Behind a clear dome, a small servo tilts a camera 45 degrees up and down. This part joins the two.

Datum: z runs along the tilt axis from the servo's mounting plane, x forward.
- Servo horn: its face is at z = 14.5, with two 1.7 mm holes 14 mm apart, across x. Its centre screw is 4.8 mm across and stands 1.2 mm proud.
- The fixed servo and bracket fill a 12.5 mm radius round the axis, below the horn, and run back behind it at the same height.
- Camera: 9 g, board 25 x 25 mm, 2.4 mm holes on a 20 mm square. It looks along x, centred at z = 2. Solder joints on its back must not bear on anything.
- Lens: 12 mm across, its front 13.5 mm ahead of the board's back.
- Dome: 31.5 mm inside radius, centred 10 mm ahead of the axis, at z = 2.
- Dry; 25 a year.

The camera must sit in front of a servo that is held from the side, so the cradle is an angle. A 3 mm plate lies on the horn, and a 25 x 25 mm plate, 3.5 mm thick, turns across in front.

The front plate's back is 14 mm from the axis, which clears the servo and bracket by 1.5 mm at any tilt. Four 1.5 mm bosses hold the board off the plate, to spare its solder joints, and put its back at x = 19. The lens then ends at 32.5 mm, 9 mm short of the dome when level and about 3 mm short at full tilt.

Two diagonal screws in 1.7 mm holes are enough for 9 g; the other two bosses only support. A 5.2 mm hole clears the horn's centre screw, with a 2.4 mm hole on each side for the horn's own screws. Sintered PA12 makes the angle and its bosses in one piece, light enough for a small servo.

The part in FreeCAD (millimetres):

```python
"""Camera cradle. An angle from the servo's horn round to the camera; z is the tilt axis, +x forward."""

import FreeCAD as App
import Part
from FreeCAD import Vector

X = Vector(1, 0, 0)
SIDES = (1, -1)  # the two diagonal corners that take screws
CAMERA_EARS_X = -2
MICRO_HORN = 14.5
MICRO_HORN_PITCH = 14
CAMERA_FACE = 19
CAMERA_PITCH = 20


def grid(w, h):
    return [(x, y) for x in (-w / 2, w / 2) for y in (-h / 2, h / 2)]


CAMERA_SCREWS = [(e * CAMERA_PITCH / 2, e * CAMERA_PITCH / 2 - CAMERA_EARS_X) for e in SIDES]

corners = [(-6, -10), (CAMERA_FACE - 1.5, -12.5), (CAMERA_FACE - 1.5, 12.5), (-6, 10)]
outline = Part.makePolygon([Vector(x, y, MICRO_HORN) for x, y in corners + corners[:1]])
plate = Part.Face(outline).extrude(Vector(0, 0, 3))
plate = plate.makeFillet(4, [e for e in plate.Edges
                             if abs(e.CenterOfMass.x + 6) < 1e-4 and abs(e.Length - 3) < 1e-4])

wall = Part.makeBox(3.5, 25, 25, Vector(CAMERA_FACE - 1.5 - 3.5, -12.5, MICRO_HORN - 25))
bosses = [Part.makeCylinder(2.3, 1.5, Vector(CAMERA_FACE - 1.5, y, z - CAMERA_EARS_X), X)
          for y, z in grid(CAMERA_PITCH, CAMERA_PITCH)]
cradle = plate.multiFuse([wall] + bosses).removeSplitter()

holes = [Part.makeCylinder(2.6, 5, Vector(0, 0, MICRO_HORN - 1))]
holes += [Part.makeCylinder(2.4 / 2, 5, Vector(0, e * MICRO_HORN_PITCH / 2, MICRO_HORN - 1)) for e in SIDES]
holes += [Part.makeCylinder(1.7 / 2, 7, Vector(CAMERA_FACE - 6, y, z), X) for y, z in CAMERA_SCREWS]
cradle = cradle.cut(holes)

result = cradle
Part.show(result)
```
